- Shows OPEN or SHUT through a fixed mask with two opposite windows, as the shaft below turns by 90°. The windows face +y and -y; each is about 65° wide at its foot and narrows to a point 8 mm from the axis.
- Datum: shaft axis; z 0 is 0.6 mm above the switch box's lid.
- Mask: half ball, 25.9 mm inside radius, centred on the axis at z -0.6.
- Shaft: 11.96 mm, with a flat 4.8 mm from its axis that starts at z 18.4 and runs up to the shaft's end at z 23.4. With the valve shut, the flat faces +x. The rotor must hold without screws.
- A clip and a bush flange, 20 mm across, lie on the lid round the shaft.
- No load but its own weight; dry, behind a clear cover, in daylight.
- 2,000 a year.

The word has to fill the whole window and follow the mask closely, so the rotor is a half ball of 25 mm radius. It clears the mask by 0.3 mm at the crown and 0.9 mm at the rim. The words are printed on alternate quarters, so a 90° turn swaps what both windows show. SHUT goes on the quarters round +y and -y, OPEN on those round +x and -x, where +x is the side of the bore's flat; swapped, they would show a shut valve as open. Each word stays within the outline of the window, which is narrower than its quarter.

It carries no load, so red ABS, moulded with an even 1.6 mm wall, is enough. Only the hub is thicker, up to 3 mm behind the flat of its bore. The colour goes right through, and the open half ball draws straight off its core.

A short hub under the crown has a D-shaped bore, 0.08 mm smaller than the shaft. It is pressed on and grips by itself, and the flat keeps the words in step with the valve. The hub's foot, at z 18.4, lands on the step where the shaft's flat begins, which sets the height. Below it the shell is empty and clears the clip and bush.

The part in build123d (millimetres):

```python
"""Indicator rotor. SHUT is printed on the quarters round +y and -y, OPEN on those round +x and -x; they fill the mask's windows in turn."""

from build123d import *

CUT = Mode.SUBTRACT
PLAY = 0.04
MOULD_DRAFT = 1
ROTOR_R = 25
SHELL_WALL = 1.6
SWITCH_SHAFT_D = 12
SHAFT_FLAT = 4.8
ROTOR_HUB = 18.4


def pull(start, end, draft=0, mode=Mode.ADD):
    """Extrudes the last sketch from one height to another, narrowing by the draft."""
    solid = extrude(amount=abs(end - start), taper=draft, mode=Mode.PRIVATE)
    add(Pos(0, 0, start) * (solid if end > start else solid.mirror(Plane.XY)), mode=mode)


def post(spots, d, start, end, draft=0, mode=Mode.ADD):
    with BuildSketch() as round_:
        with Locations(*[p[:2] for p in spots]):
            Circle(d / 2)
    add(round_.sketch.faces())
    pull(start, end, draft, mode)


def shell_of(r, wall):
    """Half a hollow ball on z = 0."""
    Sphere(r, arc_size1=0, align=None)
    Sphere(r - wall, mode=CUT)


def d_bore(play, start, end):
    """Fits the shaft and its flat, which faces +x."""
    with BuildSketch() as bore:
        Circle(SWITCH_SHAFT_D / 2 + play)
        with Locations((SHAFT_FLAT + play + 5, 0)):
            Rectangle(10, 2 * SWITCH_SHAFT_D, mode=CUT)
    extrude(Pos(0, 0, start) * bore.sketch, end - start, mode=CUT)


with BuildPart() as rotor:
    shell_of(ROTOR_R, SHELL_WALL)
    post([(0, 0)], SWITCH_SHAFT_D + 2 * SHELL_WALL + 0.2, ROTOR_R - SHELL_WALL, ROTOR_HUB, MOULD_DRAFT)
    d_bore(-PLAY - 0.02, ROTOR_HUB, ROTOR_R)

result = rotor.part
```
